The neck of a small glass jar needs one part that carries the clasp's lever in front and the lid's hinge behind. Datum: jar axis and foot, clasp at −x, hinge at +x.

- Jar: groove 41 ±0.3 mm across its root, 2 mm wide, top face at z 68.4. The 45 mm bead above bears out to radius 21.
- Lever: two 1.6 mm pins pointing inward, axis at x −27.6, z 69, free from y ±7.4 to their ends at ±2.8. Together they pull up with 55 N, and 80 N while snapping over.
- Lid: two upright slots, 2 mm wide, to be pivoted at x 28.8, z 68.2. They fill y ±6.0 to ±7.6, pull up with 40 N together and push outward with 8 N each.
- A closed link, 17.5 × 2 mm inside, at x 23.2, z 68.2, holds the rear together and must stay against the bead.
- Washed by hand; no rust.
- 500,000 a year.

The groove varies by 0.3 mm either way, so the part is a spring: one unbroken 1.6 mm wire of half-hard stainless 304, bent on a CNC wire former. The ring bears on the glass beside its four legs and bows about 0.75 mm clear on each side between them, which gives it travel.

The front legs decide the wire size. Each takes 40 N, 7.6 mm out from the bead: 40 × 7.6 / 0.402 = 760 MPa, against a yield of about 950.

In front, each leg wraps about 230° round a lever pin with a 2.6 mm bore, and a short bridge joins the two eyes about 0.6 mm clear of the bead. Behind, the ends turn inward as the hinge pins and reach 1 mm past the lid's slots. The rear legs splay by 6° toward the pins, so the link can't move away from the bead without squeezing them together.

The program draws the wire as it sits under load, with the clasp locked. Formed to that shape, its eyes would ride up about 0.8 mm under the lever's pull and its hinge pins about 1.1 mm under the lid's, and the clasp would go slack. So these bends are formed further than they sit, by angles measured on the loose wire after springback: 13° at the crests and 12° at the elbows, which lowers the eyes and the pins; 4° at the roots of the front legs, which opens the ring against the link; and 2° in each side bow, which grips the neck.

CAD program (FreeCAD, mm):

```python
"""Neck wire, drawn as it sits with the clasp locked. The origin is on the jar's axis at the ring's height, 67.6 above the jar's foot."""

import FreeCAD as App
import Part
from FreeCAD import Vector
from math import acos, asin, atan2, ceil, cos, dist, pi, radians, sin, tan, tau

WIRE_D = 1.6
BEND_R = 2
LEG_R = 5
END_CHAMFER = 0.2
PLAY = 0.04  # at the loaded side of a pin, and of a wire in its groove
BOW = 0.8
GRIP = 0.05  # the ring is drawn this much closer in than the glass it grips
RING_LEAD = 1.6  # straight from where a ring bears to the bend into its leg
NECK_D, NECK_Z = 41, 67.6  # root of the groove, and height of the wire in it
HINGE_X, HINGE_Z = 28.8, 68.2
HINGE_PIN_Y = 5  # where the pins end
LEG_Y, SPLAY = 8.6, 6  # the neck wire's rear legs widen toward the pins, which keeps the keeper link against the bead
ELBOW_X, ELBOW_Z = 23.5, 68.3  # a bend in each rear leg
CREST_X, CREST_Z = -24, 69.5  # a bend in each front leg of the neck wire
A_X, A_Z = -27.6, 69
NECK_EYE_R, NECK_EYE_Y = 2.1, (6.3, 4.6)  # a coil's radius, and where it begins and ends
BRIDGE_X, BRIDGE_Z = -23.5, 68.5


def rise(eye_radius):
    """How far a loaded pin lies from the middle of its eye."""
    return eye_radius - WIRE_D - PLAY


def leg_y(x):
    """Where the neck wire's splayed rear leg passes x."""
    return LEG_Y - (HINGE_X - x) * tan(radians(SPLAY))


def ring(groove_d, rear_y, front_y, z, bow=0):
    """Corners (x, y, z, bend radius) of half a ring, from a rear leg to a front leg; its middle stands off the groove by bow."""
    radius = (groove_d + WIRE_D) / 2 - GRIP
    rear, front = (asin((y + BEND_R + RING_LEAD) / (radius + BEND_R)) for y in (rear_y, front_y))
    front = pi - front
    middle, reach = (rear + front) / 2, radius / cos((front - rear) / 2)
    root = lambda angle, y: ((radius - y * sin(angle)) / cos(angle), y, z, BEND_R)
    side = (reach * cos(middle), reach * sin(middle), z, radius * (1 - bow / (reach - radius)))
    return [root(rear, rear_y), side, root(front, front_y)]


def eye(before, after, x, z, radius, y0, y1):
    """Corners of a coil round (x, z), wound from +x toward +z, between two other corners; the first is at y0, the last at y1."""
    tangent = lambda p, way: atan2(p[2] - z, p[0] - x) + way * acos(radius / dist((p[0], p[2]), (x, z)))
    start = tangent(before, 1)
    wrap = (tangent(after, -1) - start) % tau
    count = ceil(wrap / (pi / 2))
    reach, angles = radius / cos(wrap / count / 2), [start + (k + 0.5) * wrap / count for k in range(count)]
    return [(x + reach * cos(a), y0 + k * (y1 - y0) / (count - 1), z + reach * sin(a), None) for k, a in enumerate(angles)]


def centre_line(half, origin):
    """A wire from one end to its middle, and on in mirror image. Bends without a radius run into each other."""
    corners = half + [(x, -y, z, r) for x, y, z, r in reversed(half)]
    points = [Vector(*c[:3]) - Vector(*origin) for c in corners]
    edges = []
    at = points[0]
    for k in range(1, len(points) - 1):
        into, out, radius = points[k] - points[k - 1], points[k + 1] - points[k], corners[k][3]
        coil_side = into if corners[k - 1][3] is None else out
        half_turn = into.getAngle(out) / 2
        back = radius * tan(half_turn) if radius else coil_side.Length / 2
        start, end = points[k] - into * (back / into.Length), points[k] + out * (back / out.Length)
        middle = ((start + end) * 0.5 + points[k] * cos(half_turn)) * (1 / (1 + cos(half_turn)))
        if (start - at).Length > 1e-6:
            edges.append(Part.LineSegment(at, start).toShape())
        edges.append(Part.Arc(start, middle, end).toShape())
        at = end
    edges.append(Part.LineSegment(at, points[-1]).toShape())
    return Part.Wire(edges)


def neck_wire_path():
    """Hinge pin, rear leg, ring, front leg, eye for the lever, bridge."""
    pin = [(HINGE_X, HINGE_PIN_Y, HINGE_Z, 0), (HINGE_X, LEG_Y, HINGE_Z, BEND_R)]
    elbow, crest = (ELBOW_X, leg_y(ELBOW_X), ELBOW_Z, LEG_R), (CREST_X, NECK_EYE_Y[0], CREST_Z, LEG_R)
    band = ring(NECK_D, leg_y(NECK_D / 2), NECK_EYE_Y[0], NECK_Z, BOW)
    bridge = (BRIDGE_X, NECK_EYE_Y[1], BRIDGE_Z, BEND_R)
    coil = eye(crest, bridge, A_X, A_Z - rise(NECK_EYE_R), NECK_EYE_R, *NECK_EYE_Y)
    return centre_line([*pin, elbow, *band, crest, *coil, bridge], (0, 0, NECK_Z))


path = neck_wire_path()

section = Part.Circle(Vector(HINGE_X, HINGE_PIN_Y, HINGE_Z - NECK_Z), Vector(0, 1, 0), WIRE_D / 2)
wire = path.makePipeShell([Part.Wire([section.toShape()])], True, False)
end_edges = [e for f in wire.Faces if isinstance(f.Surface, Part.Plane) for e in f.Edges]

result = wire.makeChamfer(END_CHAMFER, end_edges)
Part.show(result)
```
